- A coil-over damper is bolted beside a flat plate or arm. This part sets it off from that face, so that its spring seat does not rub.
- Datum: the face of the plate, on the M8 screw's axis.
- Damper eye: 20 mm wide and 20 mm in outside diameter. It turns a few degrees on a clamped sleeve, 20 mm long and 12 mm across.
- The spring seat is 38 mm across, centred on the eye's width, so it stands 9 mm beyond the eye's face.
- The M8 screw clamps sleeve, this part and plate with about 10 kN.
- Damper force: up to 430 N across the screw, at the middle of the eye.
- Wheel spray and grit.
- 300 a year.

The spring seat stands 9 mm out, so the spacer is 10 mm long and leaves 1 mm of air. More length would only add leverage on the screw.

Its outside is 20 mm, as large as the damper's eye, so the eye's whole side face is guided. That width also steadies the joint. The damper pulls 20 mm from the plate: 430 × 0.02 = 8.6 N m. A ring of 20 by 8.2 mm under 10 kN starts to gape only at 10,000 × (20² + 8.2²) / (8 × 20) = 29 N m.

The bore is 8.2 mm, a close fit on the M8 that keeps the stack in line. The ring is turned and parted from 303 stainless bar, because the eye would rub a coating off. All edges are broken by 0.3 mm.

The model, in OpenSCAD:

```openscad
// Damper spacer.

$fn = 96;

DAMPER_SPACER = 10;

// The half section of a plain ring with broken edges.
module sleeve(bore, outside, length, edge = 0.3) {
    a = bore / 2;
    b = outside / 2;
    polygon([
        [a + edge, 0], [b - edge, 0], [b, edge], [b, length - edge],
        [b - edge, length], [a + edge, length], [a, length - edge], [a, edge]
    ]);
}

rotate_extrude() sleeve(8.2, 20, DAMPER_SPACER);
```
